This part joins the top and bottom of a servo case at z 23.3 and z 2.7 (millimetres from the centre of the base, y toward the lead), inside a 41.5 x 21 cut-out, with four 2 mm screws passing through on 15 x 35.4. It locates a 16.5 diameter motor at y -10.4 (face z 21.2, boss 5.0, one unpaired face hole), whose pinion at z 22.9 to 25.3 meets a wheel from the +y side; a 1.5 pin above that pinion, inside a gear's 7.4 hollow; a second 1.5 pin at y -1.4; and, at y 10, an 11 square, 5 high potentiometer, its 3.2 shaft passing up through this part, below an output gear with a 5.35 bore starting at z 24.5, loaded by 58 N at up to 54 rpm. A 17.2 x 37.8 circuit board, 0.8 thick and notched 3.3 x 3.4 at each corner to clear the screws and their posts, is pressed up against this part with its top at z 4.2. A lead's strain relief, neck 5.4 x 3.4, leaves the +y wall at z 6.3; 200,000 are needed yearly.

Every axis starts here, so one ABS moulding carries all the seats on a 1.2 mm deck. ABS shrinks little and evenly, which helps the centres.

A 7 mm tower covers the motor pinion, opens toward +y for the wheel and holds the first pin on top. Below it, a 5.02 ring centres the motor's boss, four ribs grip the can by 0.05 each, and a peg in the unpaired hole allows one polarity only.

Two hooks hold the potentiometer. Each is 1.0 thick and bends 0.4 over 5.1 mm: 1.5 x 1.0 x 0.4 / 5.1² = 2.3 % strain, once. Windows in the deck let the upper mould half form the barbs, so no slide is needed.

The output gear runs on a hollow 5.3 stub, at 58 / (5.3 x 2.3) = 4.8 MPa. Walls are 0.9 at the lower rim and draft 0.5 degrees. The lead's notch is open below, so the strain relief drops in with the lead already threaded.

CAD program (build123d, mm):

```python
"""Middle case."""

from math import radians, tan
from build123d import *

CASE_W = 19.8
CASE_L = 40.4
CASE_R = 1.2
DRAFT = 0.5
WALL, TOP_WALL = 1.0, 1.1
FIT = 0.05  # play a side at the lips and in sockets
LEAD_IN, INSIDE_R = 0.3, 0.3
CRUSH = 0.05  # how far each crush rib stands into the motor or potentiometer that it grips
LOW_SEAM = 2.7
SEAM = 23.3
SCREW_GRID = (15.0, 35.4)
POST_BORE = 2.1
LUG_Z = 26.5
COVER_LIP_H = 0.4
DEDENDUM = 1.2
MESH_1 = (0.25, 10, 62, 0.45, 0.0, 0.45, 1.5)  # module, pinion teeth, wheel teeth; the rest shapes the teeth, and no size here uses it
MESH_4 = (0.4, 16, 41, 0.1, 0.2, 0.1, DEDENDUM)  # in the same order
END_FLOAT = 0.1  # at each thrust face
LONG_PIN_Z = 21.4
SHORT_PIN_Z = 27.3
PIN_SOCKET = 1.51
PIN_BOSS_D, PIN_FLOOR, PIN_LEAD_IN = 3.4, 0.7, 0.15
GEAR_1_Z = 22.9
GEAR_2_Z = 24.2
BELL_H = 5.8
BELL_WALL = 1.0


def centres(mesh):
    return mesh[0] * (mesh[1] + mesh[2]) / 2


OUTPUT_Y = 10.0
MIDDLE_Y = OUTPUT_Y - centres(MESH_4)
MOTOR_Y = MIDDLE_Y - centres(MESH_1)  # the outer pin stands in line with the motor
OUTPUT_Z = 24.5
OUTPUT_FLOAT = 0.2
DECK_Z, DECK_TOP = 21.5, 22.7  # the deck is sunk inside its lip, which leaves the gears their face widths
MIDDLE_WALL, POST_R, TOP_POST_R, POST_WAIST_Z = 0.9, 2.0, 1.85, 12.0
DECK_LIP_H, DECK_LIP_T = 0.8, 0.6
TOWER_D, TOWER_ROOM_Z, TOWER_WINDOW, TOWER_EAVE_D, SHUT_OFF = 7.0, 25.9, 0.8, 4.3, 4
STEP_D = 6.5
STUB_D = 5.3
STUB_BORE = 3.4
STUB_Z = 27.1
STUB_DEPTH = STUB_Z + OUTPUT_FLOAT - OUTPUT_Z
FENCE_L, FENCE_H, POT_PLAY = 9.0, 3.0, 0.1
FENCE_RIB_R, FENCE_RIB_SPAN, FENCE_RIB_NOSE = 0.4, 8.0, 0.8
HOOK_W, HOOK_T, HOOK_BARB, HOOK_LAND, HOOK_NOSE, HOOK_OFFSET, HOOK_WINDOW = 3.4, 1.0, 0.5, 0.6, 1.9, 1.5, 1.6
POCKET_H, POCKET_PLAY, POCKET_RIB_R, POCKET_RIB_H, POCKET_RIB_NOSE = 8.0, 0.25, 0.6, 6.0, 1.5
MOTOR_SEAT_D, PEG_D, PEG_H = 5.02, 1.45, 1.2
LEDGE_X, LEDGE_Y = 6.95, 14.6
BOARD_T = 0.8
BOARD_LIFT = 0.3
COVER_LIP_Z = LOW_SEAM + COVER_LIP_H
BOARD_Z = COVER_LIP_Z + BOARD_LIFT
BOARD_TOP = BOARD_Z + BOARD_T
MOTOR_D = 16.5
MOTOR_L = 17.0
MOTOR_FACE_Z = BOARD_TOP + MOTOR_L
MOTOR_KEY_HOLE = (4.7, 3.7)  # the one hole in the motor's face that has no twin opposite
POT_SIDE = 11.0
POT_H = 5.0
LEAD_Z = 6.3
RELIEF_NOTCH_H = 3.0
RELIEF_NOTCH_W, RELIEF_NOTCH_SLANT = 6.2, 5  # at its mouth; it narrows onto the neck
ON_BASE = (Align.CENTER, Align.CENTER, Align.MIN)
HANGING = (Align.CENTER, Align.CENTER, Align.MAX)


def level(z):
    return Plane.XY.offset(z)


def downward(z):
    """A sketch plane at height z that extrudes down; its y is the case's -y."""
    return Plane((0, 0, z), x_dir=(1, 0, 0), z_dir=(0, 0, -1))


def edges_at(piece, z):
    """The edges that lie level at height z."""
    return piece.edges().filter_by(Plane.XY).filter_by_position(Axis.Z, z - 0.01, z + 0.01)


def shrink(z):
    """How far the case's outside has drawn in at height z. The closed case is widest at LUG_Z, under the top case's mounting lugs."""
    return abs(z - LUG_Z) * tan(radians(DRAFT))


def narrowed(d, length):
    """The radius of a drafted hole of diameter d, `length` further in."""
    return d / 2 - length * tan(radians(DRAFT))


def outline(inset):
    with BuildSketch() as shape:
        RectangleRounded(CASE_W - 2 * inset, CASE_L - 2 * inset, max(CASE_R - inset, 0.3))
    return shape.sketch


def corners(radius):
    """The four corners, each reaching `radius` inward from its case screw."""
    reach = 6.0
    with BuildSketch() as shape:
        with GridLocations(SCREW_GRID[0] + reach, SCREW_GRID[1] + reach, 2, 2):
            RectangleRounded(reach + 2 * radius, reach + 2 * radius, radius)
    return shape.sketch


def crush_rib(radius, length, nose):
    """A round rib that hangs from its origin and ends in a tapered nose, which is the lead-in."""
    with BuildPart() as rib:
        with BuildSketch(Plane.XZ):
            Polygon((0, 0), (0, -length - nose), (radius / 8, -length - nose), (radius, -length), (radius, 0), align=None)
        revolve(axis=Axis.Z)
    return rib.part


HOOK_X = POT_SIDE / 2 + POT_PLAY
HOOK_Z = DECK_Z - POT_H - POT_PLAY
TOWER_TOP = TOWER_ROOM_Z + WALL
DECK_LIP_INSET = shrink(SEAM) + TOP_WALL + FIT


def tower_room():
    """The seat of the motor's boss, a closed ring in the deck, and the room for the pinion above it."""
    seat = MOTOR_SEAT_D / 2
    with BuildPart() as room:
        with BuildSketch(Plane.XZ.offset(-MOTOR_Y)):
            Polygon((0, MOTOR_FACE_Z), (seat + LEAD_IN, MOTOR_FACE_Z), (seat, MOTOR_FACE_Z + LEAD_IN), (seat, DECK_TOP),
                    (seat - (TOWER_ROOM_Z - DECK_TOP) * tan(radians(SHUT_OFF)), TOWER_ROOM_Z), (0, TOWER_ROOM_Z), align=None)
        revolve(axis=Axis((0, MOTOR_Y, 0), (0, 0, 1)))
    return room.part


def hook_flanks():
    """The leaning sides that each hook shares with its window, where the mould's halves shut on each other."""
    flank = [(HOOK_W / 2 + (z - HOOK_Z) * tan(radians(SHUT_OFF)), z) for z in (HOOK_Z - HOOK_NOSE, DECK_TOP)]
    with BuildPart() as flanks:
        for side in (-1, 1):
            with BuildSketch(Plane.YZ), Locations((OUTPUT_Y - side * HOOK_OFFSET, 0)):
                Polygon(*flank, *[(-y, z) for y, z in reversed(flank)], align=None)
            extrude(amount=side * CASE_W / 2)
    return flanks.part


def hook_windows():
    """The openings in the deck that reach down to the barbs of the potentiometer's hooks. The barbs' backs are square: they bear 60 N on its shaft."""
    flanks, depth = hook_flanks(), DECK_TOP - HOOK_Z
    inner, outer = HOOK_X + FIT - HOOK_WINDOW, HOOK_X + FIT
    with BuildPart() as windows:
        with BuildSketch(Plane.XZ.offset(-OUTPUT_Y)):
            Polygon((inner, DECK_TOP), (inner + depth * tan(radians(SHUT_OFF)), HOOK_Z), (outer - depth * tan(radians(DRAFT)), HOOK_Z), (outer, DECK_TOP), align=None)
            mirror(about=Plane.YZ)
        extrude(amount=POT_SIDE, both=True)
        add(flanks, mode=Mode.INTERSECT)
    return windows.part


room, flanks, blades = tower_room(), hook_flanks(), hook_windows()
pocket_rib = crush_rib(POCKET_RIB_R, POCKET_RIB_H, POCKET_RIB_NOSE)
fence_rib = crush_rib(FENCE_RIB_R, FENCE_H - FENCE_RIB_NOSE, FENCE_RIB_NOSE)
with BuildPart() as case:
    # Walls, deck and four screw posts
    extrude(downward(SEAM) * outline(shrink(SEAM)), SEAM - LOW_SEAM, taper=DRAFT)
    with BuildSketch(level(LOW_SEAM)):
        add(outline(shrink(LOW_SEAM) + MIDDLE_WALL))
        add(corners(POST_R), mode=Mode.SUBTRACT)
    extrude(amount=DECK_Z - LOW_SEAM, taper=DRAFT, mode=Mode.SUBTRACT)
    fillet(edges_at(case, DECK_Z), INSIDE_R)
    with Locations((0, 0, POST_WAIST_Z)), GridLocations(*SCREW_GRID, 2, 2):
        above, under = SEAM - POST_WAIST_Z, POST_WAIST_Z - LOW_SEAM
        Cone(POST_BORE / 2, narrowed(POST_BORE, -above), above, align=ON_BASE, mode=Mode.SUBTRACT)
        Cone(narrowed(POST_BORE, -under), POST_BORE / 2, under, align=HANGING, mode=Mode.SUBTRACT)

    # Lip that locates the top case, and the sunk deck inside it
    with BuildSketch(level(SEAM)):
        add(outline(DECK_LIP_INSET))
        add(outline(DECK_LIP_INSET + DECK_LIP_T), mode=Mode.SUBTRACT)
        add(corners(TOP_POST_R + 4 * FIT), mode=Mode.SUBTRACT)
    extrude(amount=DECK_LIP_H, taper=5)
    with BuildSketch(downward(SEAM)):
        add(outline(DECK_LIP_INSET + DECK_LIP_T))
        add(corners(TOP_POST_R), mode=Mode.SUBTRACT)
    extrude(amount=SEAM - DECK_TOP, taper=5, mode=Mode.SUBTRACT)

    # Tower over the motor pinion: seat for the motor's face and boss below, open toward gear 1, outer pin on top
    bell_ceiling = GEAR_2_Z + BELL_H - BELL_WALL
    with BuildSketch(level(DECK_TOP)), Locations((0, MOTOR_Y)):
        Circle(TOWER_D / 2)
        with Locations((0, TOWER_WINDOW)):
            Rectangle(TOWER_D, TOWER_D, align=(Align.CENTER, Align.MIN), mode=Mode.SUBTRACT)
    extrude(amount=TOWER_TOP - DECK_TOP, taper=1)
    with Locations((0, MOTOR_Y, TOWER_TOP)):
        Cylinder(TOWER_EAVE_D / 2, WALL, align=HANGING)
        Cylinder(PIN_BOSS_D / 2, bell_ceiling - END_FLOAT - TOWER_TOP, align=ON_BASE)
    with Locations((0, MOTOR_Y, MOTOR_FACE_Z)):
        Cylinder(TOWER_D / 2, DECK_Z - MOTOR_FACE_Z, align=ON_BASE)
    add(room, mode=Mode.SUBTRACT)

    # Boss of the middle pin, bevelled to clear the motor's rim, and both pins' sockets
    boss_z, rim = LONG_PIN_Z - PIN_FLOOR, MOTOR_D / 2 - LEAD_IN
    with BuildPart():
        with Locations((0, MIDDLE_Y, boss_z)):
            Cylinder(PIN_BOSS_D / 2, GEAR_1_Z - END_FLOAT - boss_z, align=ON_BASE)
        with Locations((0, MOTOR_Y, boss_z)):
            Cone(rim + MOTOR_FACE_Z - boss_z, rim, MOTOR_FACE_Z - boss_z, align=ON_BASE, mode=Mode.SUBTRACT)

    # Motor pocket: a cross wall closes it, four crush ribs grip the can, and a peg in its key hole clocks its tags to the board, one way round only
    with BuildSketch(downward(DECK_Z)), Locations((0, -MOTOR_Y - MOTOR_D / 2 - POCKET_PLAY - WALL / 2)):
        Rectangle(CASE_W - WALL, WALL)
    extrude(amount=POCKET_H, taper=DRAFT)
    with Locations((0, MOTOR_Y, DECK_Z)):
        with PolarLocations(MOTOR_D / 2 - CRUSH + POCKET_RIB_R, 4):
            add(pocket_rib)
        with Locations(MOTOR_KEY_HOLE):
            Cylinder(PEG_D / 2, PEG_H, align=HANGING)
    chamfer(edges_at(case, DECK_Z - PEG_H), LEAD_IN)
    for y, mouth, floor in ((MIDDLE_Y, GEAR_1_Z - END_FLOAT, LONG_PIN_Z), (MOTOR_Y, bell_ceiling - END_FLOAT, SHORT_PIN_Z)):
        with Locations((0, y, mouth)):
            Cylinder(PIN_SOCKET / 2, mouth - floor, align=HANGING, mode=Mode.SUBTRACT)
            Cone(PIN_SOCKET / 2, PIN_SOCKET / 2 + PIN_LEAD_IN, PIN_LEAD_IN, align=HANGING, mode=Mode.SUBTRACT)

    step_z, stub_top = OUTPUT_Z - OUTPUT_FLOAT, narrowed(STUB_D, STUB_DEPTH)
    with BuildSketch(Plane.XZ.offset(-OUTPUT_Y)):
        Polygon((0, DECK_TOP), (STEP_D / 2, DECK_TOP), (STEP_D / 2 - FIT, step_z), (STUB_D / 2, step_z),
                (stub_top, STUB_Z - LEAD_IN), (stub_top - LEAD_IN, STUB_Z), (0, STUB_Z), align=None)
    revolve(axis=Axis((0, OUTPUT_Y, 0), (0, 0, 1)))
    with Locations((0, OUTPUT_Y, DECK_Z)):
        Cone(STUB_BORE / 2 + FIT, STUB_BORE / 2, STUB_Z - DECK_Z, align=ON_BASE, mode=Mode.SUBTRACT)
        Cone(STUB_BORE / 2 + LEAD_IN, STUB_BORE / 2, LEAD_IN, align=ON_BASE, mode=Mode.SUBTRACT)

    # Potentiometer seat: two fences, whose four crush ribs keep it from turning, and two snap hooks under windows in the deck
    with Locations((0, OUTPUT_Y, DECK_Z)), GridLocations(0, 2 * HOOK_X + HOOK_T, 1, 2):
        Box(FENCE_L, HOOK_T, FENCE_H, align=HANGING)
    chamfer(edges_at(case, DECK_Z - FENCE_H).sort_by_distance((0, OUTPUT_Y, DECK_Z))[:2], LEAD_IN)
    with Locations((0, OUTPUT_Y, DECK_Z)), GridLocations(FENCE_RIB_SPAN, POT_SIDE + 2 * (FENCE_RIB_R - CRUSH), 2, 2):
        add(fence_rib)
    barb, tip = HOOK_X - HOOK_BARB, HOOK_Z - HOOK_NOSE
    with BuildPart():
        for side in (-1, 1):
            with BuildSketch(downward(DECK_Z)), Locations((side * (barb + HOOK_X + HOOK_T) / 2, -OUTPUT_Y)):
                Rectangle(HOOK_BARB + HOOK_T + 2 * FIT, POT_SIDE)
            extrude(amount=DECK_Z - tip, taper=DRAFT)
        with BuildSketch(Plane.XZ.offset(-OUTPUT_Y)):
            ramp = [(barb - FIT, HOOK_Z - HOOK_LAND), (HOOK_X + 2 * FIT, tip)]
            Polygon(*ramp[::-1], *[(-x, z) for x, z in ramp], align=None)
        extrude(amount=POT_SIDE, both=True, mode=Mode.SUBTRACT)
        add(flanks, mode=Mode.INTERSECT)
    add(blades, mode=Mode.SUBTRACT)

    # A rib on each post at the lead's end, against whose foot the board is pressed
    ledge_l = SCREW_GRID[1] / 2 - POST_BORE / 2 - LEAD_IN - LEDGE_Y
    with BuildSketch(level(BOARD_TOP)), Locations((0, LEDGE_Y + ledge_l / 2)), GridLocations(2 * LEDGE_X, 0, 2, 1):
        Rectangle(MIDDLE_WALL, ledge_l)
    extrude(amount=DECK_Z - BOARD_TOP, taper=-DRAFT)

    # Notch for the strain relief
    with BuildSketch(level(LOW_SEAM)), Locations((0, CASE_L / 2 - WALL / 2)):
        Rectangle(RELIEF_NOTCH_W, 3 * WALL)
    extrude(amount=LEAD_Z + RELIEF_NOTCH_H / 2 - LOW_SEAM, taper=RELIEF_NOTCH_SLANT, mode=Mode.SUBTRACT)

result = case.part
```
